Please design the rod that carries a spring balancer's pull to a robot's arm. It is always in tension, from 19 kN to 45 kN, and strokes 244 mm at every large movement of the arm.

Datum is the rod's rear end. There it sits in the piston's 60 mm recess, 6 deep; behind that the piston is 18 mm thick, with clearance holes for four M12 × 40 screws on a 34 mm circle. The rod runs through two 60 mm PTFE-lined bushes and a wiper seal. At 546 mm an eye bears on it, tapped M30×2 and 42 deep. Two brass-tipped set screws press on that thread, 23 mm beyond the bearing face. The front end is open to oil, scale and hose water. 300 a year.

The bushes and the wiper ask for a hard, smooth, rust-proof surface; the pull asks for a tough core. So the rod is heat-treated 42CrMo4 bar, turned at the ends, ground, hard-chromed and ground again to 59.96 mm over the chrome.

The weakest section is the relief behind the M30×2 thread, 26.8 mm across: 45,000 N / 564 mm² = 80 MPa. That is low enough for a load that repeats for years, but in a sharp corner of the relief a crack could start. So both its corners have a 0.5 mm radius, which still clears the eye's thread. The stress in them peaks at about 3.4 × 80 = 270 MPa and swings by 3.4 × 46 = 156 MPa, which this steel bears for good. The relief is 5 mm wide and lets the eye tighten home on the full shoulder. The thread ends 38 mm beyond that shoulder, inside the eye's 42.

At the rear, four M12 holes are tapped 26 mm deep. The screws enter 22 mm, and 7 mm of steel remains outside the threads. A 1 mm chamfer leads that end into the piston's recess, and a 2 mm one breaks the front shoulder.

The model, in FreeCAD:

```python
"""Piston rod."""

import math
import FreeCAD as App
import Part
from FreeCAD import Vector

PITCH = {12: 1.75}


def polar(r, angle, centre=(0, 0)):
    return centre[0] + r * math.cos(math.radians(angle)), centre[1] + r * math.sin(math.radians(angle))


def ring(r, count, start=0, centre=(0, 0)):
    return [polar(r, start + 360 * k / count, centre) for k in range(count)]


SLIP = 0.04  # off the diameter of a ground rod or pilot
ROD_BUSH = (60, 65, 40)
ROD_REAR, ROD_SHOULDER, ROD_THREAD = -166, 380, (30, 2, 38)
RELIEF_ROUND = 0.5  # radius in both corners of the relief behind the thread, against cracks
PISTON_SCREW = 12
PISTON_SPOTS = ring(17, 4, 45)


def line(a, b):
    return Part.LineSegment(Vector(a[0], 0, a[1]), Vector(b[0], 0, b[1])).toShape()


def arc(a, middle, b):
    return Part.Arc(*[Vector(r, 0, z) for r, z in (a, middle, b)]).toShape()


def spin(edges):
    """A revolve of a closed profile in the XZ plane round the z axis."""
    return Part.Face(Part.Wire(edges)).revolve(Vector(0, 0, 0), Vector(0, 0, 1), 360)


def drill(d, deep):
    """The room that a tapped hole takes out, upward from its mouth; deep is the thread's length."""
    core = round(d - PITCH[d] + 0.01, 1) / 2
    drilled = deep + 2 * PITCH[d]
    points = [(0, 0), (d / 2, 0), (d / 2, deep), (core, deep), (core, drilled),
              (0, drilled + core * math.tan(math.radians(31)))]
    return spin([line(a, b) for a, b in zip(points, points[1:] + points[:1])])


r = ROD_BUSH[0] / 2 - SLIP / 2
shoulder = ROD_SHOULDER - ROD_REAR
relief, relief_end = 13.4, shoulder + 5
thread, end = ROD_THREAD[0] / 2, shoulder + ROD_THREAD[2]

# The relief's corner arcs
c = relief + RELIEF_ROUND
low, high = shoulder + RELIEF_ROUND, relief_end - RELIEF_ROUND
k = RELIEF_ROUND * math.sqrt(0.5)

rod = spin([
    line((0, 0), (r - 1, 0)),
    line((r - 1, 0), (r, 1)),
    line((r, 1), (r, shoulder - 2)),
    line((r, shoulder - 2), (r - 2, shoulder)),
    line((r - 2, shoulder), (c, shoulder)),
    arc((c, shoulder), (c - k, low - k), (relief, low)),
    line((relief, low), (relief, high)),
    arc((relief, high), (c - k, high + k), (c, relief_end)),
    line((c, relief_end), (thread, relief_end)),
    line((thread, relief_end), (thread, end - 1.5)),
    line((thread, end - 1.5), (thread - 1.5, end)),
    line((thread - 1.5, end), (0, end)),
    line((0, end), (0, 0)),
])

hole = drill(PISTON_SCREW, 26)
result = rod.cut([hole.translated(Vector(x, y, 0)) for x, y in PISTON_SPOTS])
Part.show(result)
```
